Please design the housing of a hose coupling, 50,000 a year. Depths run from the centre of its mouth.

- A 53.47 mm adapter slides in. Its nose stops 37.85 mm deep on a 55.6 x 41.3 x 6.35 mm gasket, then squeezed by 1.1 mm.
- Two opposite arms, 10.5 mm wide, turn on 5.51 x 35 mm cross pins, 32.5 mm from the axis and 21.5 mm deep. They reach the adapter through the wall, 10.2 mm from the pin.
- Open, past 95°, each arm's flat back (10.5 mm from the pin) needs a stop. Shut, its heel rests 32.45 mm from the axis, 34 to 38 mm deep.
- Each pin pushes outward and mouthward with 1.91 kN, 48° from horizontal.
- The far end takes a G1-1/2 nipple, 16.8 mm in, against a 45.3 x 37 x 4 mm washer.

It holds water and fertiliser outdoors (6.8 bar up to 20 °C, 4.76 bar at 40 °C, 1.7 bar at 70 °C), is tightened by hand, and carries a dust-plug chain with a 3 mm hook.

Fertiliser and the volume point to injection-moulded polypropylene with 30% glass.

The gasket's seat lies at 37.85 + 6.35 - 1.1 = 43.1 mm. The bore tapers from 54.4 to 53.76 mm at the gasket groove, which guides the adapter closely near its seal. The groove is 57 mm in diameter, so the gasket can bulge.

Two slotted blocks form the ears. A 3 mm bridge over each slot stops the arm at 120.8°. Solid ears would be almost 12 mm thick and form voids, so a wedge cores each from below. It leaves about 8.5 mm of seat on the loaded side: 954 N / (8.5 x 5.5) = 20 MPa on average, with a higher peak at the edge.

Blind cells hollow the thick shoulder for the same reason. The port is 20 mm deep: 16.8 mm of nipple and the washer squeezed to 3.2 mm. Groove and thread are turned, so the cores draw straight. Six ribs give grip; a lug with a 5 mm hole takes the chain.

The part in CadQuery (millimetres):

```python
"""Body. Origin at the centre of the mouth; unmachined, it is the body as moulded."""

import cadquery as cq
from math import acos, cos, radians, sin, sqrt, tan

ADAPTER_D = 53.47
WAIST_D, WAIST_R, WAIST_FROM_NOSE, FLANK_R = 42.93, 11.2, 17.53, 3.3  # its groove, to be proved on a gauge
WAIST_DEPTH = (ADAPTER_D - WAIST_D) / 2
FLANK_FROM_NOSE = WAIST_FROM_NOSE - sqrt(WAIST_DEPTH * (2 * (WAIST_R + FLANK_R) - WAIST_DEPTH))
MOUTH_D = 54.4  # the bore narrows with its draft to 0.3 over the A-A-59326 adapter
BODY_H = 75
SOCKET_D, SOCKET_H, TAIL_D = 65.5, 48, 55.5
BLOCK_R, BLOCK_W, BLOCK_H, BLOCK_CURVE_R = 43, 35, 44, 14.5
SLOT_W, BRIDGE_T = 11.2, 3
WINDOW_TOP, WINDOW_BOTTOM, WINDOW_R = 7, 34, 3
RECESS_X = 31.5  # the wall is thinned under the bridge, where three walls meet
CORE_Y, CORE_W, CORE_L, CORE_TAPER = 12, 4.5, 8.5, 7  # a wedge cores each ear from its underside
GRIPS = 6
GRIP_W, GRIP_TOP, GRIP_END, GRIP_EDGE_R = 4.8, 49, 71.5, 2.2  # narrower than the wall is thick
LUG_Y, LUG_DEPTH, LUG_D, LUG_T, LUG_HOLE = 33.5, 66.5, 10.5, 4.5, 5
EDGE_R, CORNER_R, MOUTH_R = 0.8, 1, 0.3
DRAFT = 0.5
SLOPE = tan(radians(DRAFT))
PASSAGE_D, PORT_L = 37, 20  # the port ends at a flat shoulder
CELLS, CELL_W, CELL_RIB_T, SEAT_T = 24, 1.3, 1.5, 3  # ribbed cells core the shoulder from the port
THREAD_D = 47.8
MINOR_D = 44.85
THREAD_L = 18
THREAD_LEAD_IN = 1.5
PIN_X, PIN_DEPTH = 32.5, 21.5
PIN_HOLE = 5.5
LOBE_R = 7.5
LOBE_THROW = 2.7
GASKET_T = 6.35
GROOVE_D, GROOVE_W, GROOVE_R = 57, 6.5, 1.2  # the round corners centre the gasket, with room to bulge
SQUEEZE = 1.1  # less pin play, over-centre drop and the socket's give, 0.8 stays when shut
LOBE_TIP = LOBE_THROW + LOBE_R
THRUST_ANGLE = acos((PIN_X - ADAPTER_D / 2 + FLANK_R) / (LOBE_TIP + FLANK_R))
NOSE_DEPTH = PIN_DEPTH + (LOBE_TIP + FLANK_R) * sin(THRUST_ANGLE) + FLANK_FROM_NOSE
SEAT_DEPTH = round(NOSE_DEPTH + GASKET_T - SQUEEZE, 1)
LIP_DEPTH, SHOULDER_DEPTH = SEAT_DEPTH - GROOVE_W, BODY_H - PORT_L


def openings(top, bottom, radius, floor_x=PASSAGE_D / 2):
    """The room for both arms between two depths, drafted toward the axis."""
    side = cq.Plane(origin=(BLOCK_R + 1, 0, -(top + bottom) / 2), xDir=(0, 1, 0), normal=(-1, 0, 0))
    profile = cq.Sketch().rect(SLOT_W, bottom - top).vertices().fillet(radius)
    return (
        cq.Workplane(side)
        .placeSketch(profile)
        .extrude(BLOCK_R + 1 - floor_x, taper=DRAFT)
        .mirror("YZ", union=True)
    )


def ear_cores(length=BLOCK_H):
    """The hollows of the ears, open below. Each narrows outward, so that both cheeks are widest where the pin bears."""
    # Drawn at the open end, where the draft has widened the wedge all round
    spread = length * SLOPE
    taper = radians(CORE_TAPER)
    inner_x, outer_x = PIN_X - CORE_L / 2 - spread, PIN_X + CORE_L / 2 + spread
    inner_w = CORE_W / 2 + spread * tan(taper) + spread / cos(taper)
    outer_w = inner_w - (outer_x - inner_x) * tan(taper)
    wedge = (
        cq.Sketch()
        .polygon([
            (inner_x, CORE_Y - inner_w),
            (outer_x, CORE_Y - outer_w),
            (outer_x, CORE_Y + outer_w),
            (inner_x, CORE_Y + inner_w),
            (inner_x, CORE_Y - inner_w),
        ])
        .vertices(">X")
        .fillet(CORNER_R + spread)
    )
    return (
        cq.Workplane("XY", origin=(0, 0, -BRIDGE_T - length))
        .placeSketch(wedge)
        .extrude(length, taper=DRAFT)
        .mirror("XZ", union=True)
        .mirror("YZ", union=True)
    )


def ear_blocks():
    """Both blocks, each slotted under its bridge into two cored ears."""
    slots, cores = openings(BRIDGE_T, SOCKET_H, CORNER_R), ear_cores()
    foot = (BLOCK_R - BLOCK_H * SLOPE, -BLOCK_H)
    side = (
        cq.Sketch()
        .polygon([(0, 0), (0, -BLOCK_H), foot, (BLOCK_R, 0), (0, 0)])
        .vertices(cq.selectors.NearestToPointSelector((*foot, 0)))
        .fillet(BLOCK_CURVE_R)
    )
    low_w = BLOCK_W / 2 - SOCKET_H * SLOPE
    width = (
        cq.Workplane("YZ")
        .polyline([(-low_w, -SOCKET_H), (low_w, -SOCKET_H), (BLOCK_W / 2, 0), (-BLOCK_W / 2, 0)])
        .close()
        .extrude(BLOCK_R + 1, both=True)
    )
    return (
        cq.Workplane("YZ")
        .placeSketch(side)
        .revolve()
        .intersect(width)
        .faces("<Y or >Y or >Z")
        .edges()
        .fillet(EDGE_R)
        .cut(slots)
        .cut(cores)
    )


def grip_rib():
    """A round-backed rib with domed ends, facing +x; the half behind the origin lies in the tail's wall."""
    return (
        cq.Workplane("YZ", origin=(-GRIP_W / 2, 0, -(GRIP_TOP + GRIP_END) / 2))
        .slot2D(GRIP_END - GRIP_TOP, GRIP_W, 90)
        .extrude(GRIP_W, taper=DRAFT)
        .faces(">X")
        .edges()
        .fillet(GRIP_EDGE_R)
    )


def shoulder_cells():
    """Blind cells round the washer's seat, on its dry side; the ribs between them back the washer to its rim."""
    depth = SHOULDER_DEPTH - SEAT_DEPTH - SEAT_T
    narrowing = depth * SLOPE
    ribs = (
        cq.Workplane("XY", origin=(0, 0, depth - SHOULDER_DEPTH))
        .polarArray(MINOR_D / 2, 180 / CELLS, 360, CELLS)
        .rect(4 * CELL_W, CELL_RIB_T + 2 * narrowing)
        .extrude(-depth, taper=DRAFT)
    )
    return (
        cq.Workplane("YZ")
        .polyline([
            (MINOR_D / 2 - CELL_W, -SHOULDER_DEPTH),
            (MINOR_D / 2, -SHOULDER_DEPTH),
            (MINOR_D / 2 - narrowing, depth - SHOULDER_DEPTH),
            (MINOR_D / 2 - CELL_W + narrowing, depth - SHOULDER_DEPTH),
        ])
        .close()
        .revolve()
        .cut(ribs)
    )


machined = True

blocks, rib, cells = ear_blocks(), grip_rib(), shoulder_cells()
windows, recesses = openings(WINDOW_TOP, WINDOW_BOTTOM, WINDOW_R), openings(BRIDGE_T, PIN_DEPTH, CORNER_R, RECESS_X)

# Socket and tail; each follows the draft of its bore, for an even wall
body = (
    cq.Workplane("YZ")
    .polyline([
        (0, 0),
        (0, -BODY_H),
        (TAIL_D / 2, -BODY_H),
        (TAIL_D / 2 - (BODY_H - SOCKET_H) * SLOPE, -SOCKET_H),
        (SOCKET_D / 2 - SOCKET_H * SLOPE, -SOCKET_H),
        (SOCKET_D / 2, 0),
    ])
    .close()
    .revolve()
    .edges("%CIRCLE")
    .edges(-cq.selectors.RadiusNthSelector(2))  # all but the socket's lower edge
    .fillet(EDGE_R)
)

# Ears, windows for the lobes, and pin holes
pin_holes = (
    cq.Workplane("XZ", origin=(0, 0, -PIN_DEPTH))
    .pushPoints([(-PIN_X, 0), (PIN_X, 0)])
    .circle(PIN_HOLE / 2)
    .extrude(BLOCK_W, both=True)
)
body = body.union(blocks).cut(windows).cut(recesses).cut(pin_holes)

# Grip ribs, each turned square to the mould's slides
for i in range(GRIPS):
    angle = -90 + i * 360 / GRIPS
    place = (TAIL_D / 2 * cos(radians(angle)), TAIL_D / 2 * sin(radians(angle)), 0)
    body = body.union(rib.rotate((0, 0, 0), (0, 0, 1), 90 * round(angle / 90)).translate(place))

# Lug for the chain of a dust plug
lug = (
    cq.Workplane("YZ", origin=(0, -LUG_Y, -LUG_DEPTH))
    .moveTo(LUG_D / 2, 0)
    .slot2D(2 * LUG_D, LUG_D)
    .moveTo(0, 0)
    .circle(LUG_HOLE / 2)
    .extrude(LUG_T / 2, both=True)
)
body = body.union(lug)

# Socket bore; below it gasket seat, passage, washer seat and port
bore = (
    cq.Workplane("YZ")
    .polyline([
        (0, 0),
        (0, -BODY_H),
        (MINOR_D / 2 + PORT_L * SLOPE, -BODY_H),
        (MINOR_D / 2, -SHOULDER_DEPTH),
        (PASSAGE_D / 2, -SHOULDER_DEPTH),
        (PASSAGE_D / 2 - (SHOULDER_DEPTH - SEAT_DEPTH) * SLOPE, -SEAT_DEPTH),
        (MOUTH_D / 2 - SEAT_DEPTH * SLOPE, -SEAT_DEPTH),
        (MOUTH_D / 2, 0),
    ])
    .close()
    .revolve()
)
body = body.cut(bore)
body = body.newObject(body.faces(">Z").val().innerWires()[0].Edges()).fillet(MOUTH_R)
body = body.newObject(body.faces("<Z").val().innerWires()[0].Edges()).chamfer(THREAD_LEAD_IN)
body = body.cut(cells)

if machined:
    # Gasket groove and thread
    groove = (
        cq.Sketch()
        .push([((GROOVE_D - GROOVE_W) / 2, -LIP_DEPTH - GROOVE_W / 2)])
        .rect(GROOVE_W, GROOVE_W)
        .reset()
        .vertices()
        .fillet(GROOVE_R)
    )
    body = body.cut(cq.Workplane("YZ").placeSketch(groove).revolve())
    body = body.cut(cq.Workplane("XY", origin=(0, 0, -BODY_H)).circle(THREAD_D / 2).extrude(THREAD_L))

result = body
```
